- Holds a reducer's wave generator on the shaft of a small servo motor, in the tool axis of a robot arm.
- Datum: the end of the wave generator's hub.
- Hub: bore Ø8, outside Ø20. The Ø8 shaft ends 0.5 inside it.
- Shaft thread: M3, 9 deep, for a cap screw with a head Ø5.5 and 3 high.
- The floor of the reducer's turning cup lies 6.5 from the datum. Screw and washer must stay clear of it.
- It turns with the shaft at up to 5,100 rpm, in grease.
- A key carries the torque; this piece only clamps along the axis.
- 200 a year.

A standard M3 washer is 7 mm across and would drop into the hub's 8 mm bore, so this one is made. At Ø16 it lies on a ring 4 mm wide round the bore and stays inside the hub's Ø20.

The screw's head presses near the centre while the washer rests only outside the bore, so it has to be thick enough not to dish. The cup's floor limits that: 6.5 mm less 3 mm for the head leaves 3.5. I take 3 mm, with half a millimetre of air.

The hole is 3.4 mm for the M3 screw. It is a plain turned disc in free-cutting steel, drilled in the same chucking and blackened. Because the shaft ends short of the hub, the screw pulls on the hub and not on the shaft's end.

The model, in build123d:

```python
"""Small end washer."""

import math
from dataclasses import dataclass
from build123d import *

PITCH = {3: 0.5, 4: 0.7, 5: 0.8, 6: 1, 8: 1.25, 10: 1.5}  # ISO 261 coarse threads
CLEARANCE = {3: 3.4, 4: 4.5, 5: 5.5, 6: 6.6, 8: 9, 10: 11}  # ISO 273 medium holes


def polar(r, angle):
    return r * math.cos(math.radians(angle)), r * math.sin(math.radians(angle))


def ring(d, count, start=0):
    return [polar(d / 2, start + 360 * k / count) for k in range(count)]


@dataclass(frozen=True)
class Motor:
    """An AC servo motor. z = 0 is its flange, and the shaft points to +z."""
    watts: int
    frame: float
    flange: float
    pilot: tuple  # diameter, height
    circle: float
    bolt: int
    bolts: int
    shaft: tuple  # diameter, length
    key: tuple  # width, length, depth in the shaft
    end_tap: int
    lengths: tuple  # stator, brake, encoder
    plug: tuple  # height, width, length, offset to each side
    sleeve: float
    seal: tuple  # outside, width
    grams: tuple  # stator, rotor, brake, encoder

    @property
    def holes(self):
        return ring(self.circle, self.bolts, 45)


LEAD = 0.5
DOWEL_TRAVEL = {3: 1, 4: 2, 6: 2}  # A dowel that only clocks a piece lies in a radial slot, H7 wide and, by its size, so much longer, and leaves the centring to the pilot or the first dowel
M100 = Motor(100, 40, 5, (30, 2.5), 46, 4, 2, (8, 25), (2, 10, 1.2), 3, (52, 26, 18), (6, 11, 16, 7), 12, (19, 3), (340, 70, 140, 50))
WASHER_T = 3


def broken(points):
    """An outline in which each corner with a third number is chamfered by that much."""
    out = []
    for k, (u, v, *size) in enumerate(points):
        if not size:
            out.append((u, v))
            continue
        for other in (points[k - 1], points[(k + 1) % len(points)]):
            along = (Vector(other[0], other[1]) - Vector(u, v)).normalized() * size[0]
            out.append((u + along.X, v + along.Y))
    return out


def outline(points, plane=Plane.XY):
    """A closed sketch in which each corner with a third number is rounded to that radius."""
    with BuildSketch(plane) as sketch:
        Polygon(*[p[:2] for p in points], align=None)
        for u, v, *radius in points:
            if radius:
                fillet(sketch.vertices().sort_by_distance((u, v, 0))[0], radius[0])
    return sketch.sketch


def spun(points, plane=Plane.XY):
    """The solid that an outline of radius and height sweeps round the plane's normal."""
    with BuildPart() as solid:
        revolve(outline(points, Plane(plane.origin, plane.x_dir, -plane.y_dir)), Axis(plane.origin, plane.z_dir))
    return solid.part


def dowel_slot(holes):
    """The mouth of a dowel's slot, which points at the plane's origin."""
    (u, v), = holes.points
    with BuildSketch(holes.plane) as slot:
        with Locations((u, v)):
            SlotCenterToCenter(DOWEL_TRAVEL[holes.d], holes.d, rotation=math.degrees(math.atan2(v, u)))
    return slot.sketch


def machine(*patterns):
    """Cuts patterns of holes. Seats get a lead-in, and a blind thread is drilled deeper."""
    for holes in patterns:
        if holes.kind == "slot":
            extrude(dowel_slot(holes), -holes.depth, mode=Mode.SUBTRACT)
            continue
        r, floor = holes.d / 2, -holes.depth
        wall = [(r + LEAD, 0), (r, -LEAD), (r, floor)] if holes.kind == "seat" else [(r, 0), (r, floor)]
        if holes.kind == "tap" and not holes.through:
            core = r - PITCH[holes.d] / 2
            wall += [(core, floor), (core, floor - holes.under * PITCH[holes.d])]
        cutter = spun([(0, 0), *wall, (0, wall[-1][1])])
        with Locations(*holes.places()):
            add(cutter, mode=Mode.SUBTRACT)


def turned(profile, *patterns):
    """A turned piece with its patterns of holes."""
    with BuildPart() as piece:
        add(spun(broken(profile)))
        machine(*patterns)
    return piece.part


def bush(bore, outside, long, lead=0):
    edge = (lead,) if lead else ()
    return [(bore / 2, 0, *edge), (outside / 2, 0, *edge), (outside / 2, long, *edge), (bore / 2, long, *edge)]


SMALL_END_WASHER = bush(CLEARANCE[M100.end_tap], M100.shaft[0] + 8, WASHER_T)

result = turned(SMALL_END_WASHER)
```
